Keep the wheel on its axle. The wheel's hub is 28 mm outside with a 16 mm keyed bore, and sits against a collar on the axle. At the free end the axle stops 1 mm inside the hub's face and has an M6 thread on its centre, 15 mm deep. The key takes the torque; your part only has to stop the wheel from working outward, with up to 340 N of side push on rough ground.

The tyre stands 17 mm beyond the hub's face, and nothing should stick out past it into the crop or catch stalks. Wheels get changed in the field with a hex key. Expect mud and dust. Eight a year.

Because the axle ends 1 mm short, a plain disc with one M6 screw presses on the hub and clamps it against the collar. If it touched the axle first, the wheel would stay loose.

The disc is 27 mm across, just inside the hub's 28 mm, so it bears on nearly the whole ring outside the 16 mm bore. It is 6 mm thick. The screw's countersink takes 3.4 mm of that and leaves 2.6 mm of straight 6.6 mm hole below. With its head sunk, nothing stands proud to catch stalks, and the cap ends 11 mm inside the tyre's side. The outer edge has a 1.5 mm chamfer.

An M6 screw carries 340 N with ease. I turn the cap from S355 bar, with drilling and countersinking in the same set-up so that the screw sits true, and blacken it.

The part in CadQuery (millimetres):

```python
"""Hub cap."""

import cadquery as cq

M6_CLEAR = 6.6
LEAD_IN = 0.5
HUB_CAP_D, HUB_CAP_T, HUB_CAP_EDGE, SUNK_HEAD = 27, 6, 1.5, 2.24  # ISO 10642: the head is 2.24 d across

result = (
    cq.Workplane("XY")
    .circle(HUB_CAP_D / 2)
    .extrude(HUB_CAP_T)
    .faces("<Z")
    .chamfer(LEAD_IN)
    .faces(">Z")
    .chamfer(HUB_CAP_EDGE)
    .copyWorkplane(cq.Workplane("XY", origin=(0, 0, HUB_CAP_T)))
    .cskHole(M6_CLEAR, SUNK_HEAD * 6, 90)
)
```
